Each of four bevel-gear shafts in a robot's wrist runs in two 12 × 21 × 5 sealed ball bearings, whose outer rings stand against the two ends of a sleeve's inner shoulder, 11 mm long and bored to 18 mm. This part stands between the inner rings, which are about 14.9 mm across, on the 12 mm shaft, and turns with them at up to 6,000 rpm; where an M4 screw clamps the stack with about 3 kN, that force must not cross the balls. Grease surrounds it, and 1,600 are needed a year.

If the spacer were shorter than the sleeve's shoulder, the end screw would squeeze the balls; if longer, the shaft would have play. So the length decides everything: it is turned from C45 bar and then ground on both faces to the 11 mm of its sleeve.

The ends are 14.6 mm across, a little less than the inner rings, so that they touch neither seals nor outer rings. Inside the 0.2 mm chamfers each face has about 36 mm², and 3 kN presses it with 84 MPa, well within what C45 bears.

The bore is 12.1 mm and slides over the shaft. Between its ends the spacer is 17.4 mm across, which leaves 0.3 mm of air to the sleeve.

The model, in build123d:

```python
"""Bevel spacer."""

from build123d import *

UP = (0, 0, 1)
LEAD_IN = 0.4  # chamfer on seats, spigots and shaft ends


def facing(at, way):
    """The plane through a point that looks along way. Its x is the frame's x, or the frame's y where it looks along x."""
    way = Vector(way).normalized()
    across = Vector(0, 1, 0) if abs(way.X) > 0.99 else Vector(1, 0, 0)
    return Plane(at, across - way * across.dot(way), way)


def outline(corners, plane=Plane.XY):
    """A closed sketch through corners (u, v), or (u, v, radius) where they are rounded."""
    with BuildSketch() as sketch:
        Polygon(*[c[:2] for c in corners], align=None)
        for u, v, radius in (c for c in corners if len(c) > 2):
            fillet(sketch.vertices().sort_by_distance((u, v, 0))[0], radius)
    face = sketch.sketch.face()
    return plane * (face if face.normal_at().Z > 0 else -face)


def spun(corners, at=(0, 0, 0), way=UP, angle=360, mode=Mode.ADD):
    """Revolves the half section (r, z) about an axis."""
    plane = facing(at, way)
    revolve(outline(corners, Plane(at, plane.x_dir, -plane.y_dir)), Axis(at, way), angle, mode=mode)


def turned(outside, inside=(), edge=LEAD_IN):
    """The half section of a turned piece from its steps (diameter, from z, to z), with the outer corners chamfered."""
    ends = lambda steps: [(d / 2, z) for d, z0, z1 in steps for z in (z0, z1)]
    points = ends(outside) + (ends(inside) or [(0, outside[0][1]), (0, outside[-1][2])])[::-1]
    corners = []
    for before, point, after in zip(points[-1:] + points, points, points[1:] + points[:1]):
        back, on = Vector(before) - Vector(point), Vector(after) - Vector(point)
        if point[0] and on.cross(back).Z > 0 and abs(on.normalized().dot(back.normalized())) < 0.1:
            size = min(edge, 0.3 * back.length, 0.3 * on.length)
            corners += [tuple(Vector(point) + side.normalized() * size)[:2] for side in (back, on)]
        else:
            corners.append(point)
    return corners


SLEEVE_Z = (20, 41)
SPACER_Z = (SLEEVE_Z[0] + 5, SLEEVE_Z[1] - 5)  # between the inner rings, ground to the length of the sleeve's shoulder: an end screw's force passes through it, not through the balls
BEVEL_SPACER = turned([(14.6, SPACER_Z[0], SPACER_Z[0] + 1.5), (17.4, SPACER_Z[0] + 1.5, SPACER_Z[1] - 1.5), (14.6, SPACER_Z[1] - 1.5, SPACER_Z[1])], [(12.1, *SPACER_Z)], 0.2)

with BuildPart() as spacer:
    spun(BEVEL_SPACER)

result = spacer.part
```
